Something has to tie a toothed belt to the sliding plate that it drives. The belt is 15 mm wide and pulls with up to 280 N in either direction.

Let x be the distance out from the plate's face, and z the height from the belt's back, which faces down. The belt's middle runs at x 17. A bought toothed clamp lies on top of the belt: 34 mm across it, 25 along it, with two M4 clearance holes 25 apart, one on each side of the belt. The plate offers two 4.5 mm holes, 20 apart along the belt, at z −7. From x 28 outward, a fixed frame bar lies below with its top at z −17.8, and the part passes over it at every stroke.

Belts get changed, so the clamp will come off now and then. Quantity: five a year.

A plain block gives the belt's back a flat bed and the plate a square seat, and both need threads. I mill it from 6061-T6, 36 x 34 x 14 mm.

At 14 mm high it passes 3.8 mm above the frame bar. Its 36 mm run out from the plate supports the whole 34 mm clamp. The clamp's M4 threads go right through at x 4.5 and 29.5, leaving 3 mm between each screw and the belt's edge.

Two more M4 threads, 12 mm deep, enter the seat at half height. The belt's pull tips the block with 280 x 17 = 4.8 N m. About the far edge of the 34 mm seat, this loads the worse screw with some 165 N, well within an M4. They pass either side of the nearer clamp screw with 6 mm of metal between.

The part in build123d (millimetres):

```python
"""Belt block. Its top is z = 0, and its seat on the plate x = 0."""

from build123d import *

X, Y, Z = Vector(1, 0, 0), Vector(0, 1, 0), Vector(0, 0, 1)
SIDES = (1, -1)  # either side of a middle
PITCH = {3: 0.5, 4: 0.7, 5: 0.8, 6: 1, 8: 1.25}
GUIDE_H = 28
POST_X = 245
SLIDE_T = 6
TRAVERSE_PLATE_X = POST_X - 20 - GUIDE_H - SLIDE_T
PULLEY_FLANGE = (36, 1.5)
PULLEY_FACE = 17
PULLEY_START = 7
BELT_PLANE = PULLEY_START + PULLEY_FLANGE[1] + PULLEY_FACE / 2  # the belt's middle, along its pulley's shaft
ANGLE_SLOT = 48
CLAMP_HOLES = 25
BELT_BLOCK = (36, 34, 14)
BELT_BLOCK_HOLES = 20
BELT_BLOCK_TAP = 12


def frame_at(origin, z=Z, x=None):
    """The place with that origin and those axes."""
    return Location(Plane(origin, x_dir=x or (Y if abs(z.X) > 0.5 else X), z_dir=z))


def outline(points, radius=0):
    with BuildSketch(mode=Mode.PRIVATE) as face:
        with BuildLine():
            Polyline(*points, close=True)
        make_face()
        if radius:
            fillet(face.vertices(), radius)
    drawn = face.sketch.faces()[0]
    return drawn if drawn.normal_at().Z > 0 else -drawn


def turned(points):
    """A body of revolution about z, from (radius, z) points."""
    with BuildPart(mode=Mode.PRIVATE) as body:
        with BuildSketch(Plane.XZ):
            add(outline(points))
        revolve(axis=Axis.Z)
    return body.part


def blind_tap(d, start, way, depth):
    """A tapped hole, with the three pitches that its drill goes deeper."""
    core, deep = d - PITCH[d], depth + 3 * PITCH[d]
    return frame_at(start, way) * turned([(0, 0), (d / 2, 0), (d / 2, depth), (core / 2, depth), (core / 2, deep), (0, deep + 0.3 * core)])


BELT_BLOCK_MIDDLE = POST_X - ANGLE_SLOT + BELT_PLANE - TRAVERSE_PLATE_X - SLIDE_T  # the belt's middle, from the block's seat

w, d, h = BELT_BLOCK
with BuildPart() as block:
    Box(w, d, h, align=(Align.MIN, Align.CENTER, Align.MAX))
    with Locations(*[(BELT_BLOCK_MIDDLE + a * CLAMP_HOLES / 2, 0) for a in SIDES]):
        Hole(2)
    add([blind_tap(4, (0, a * BELT_BLOCK_HOLES / 2, -h / 2), X, BELT_BLOCK_TAP) for a in SIDES], mode=Mode.SUBTRACT)

result = block.part
```
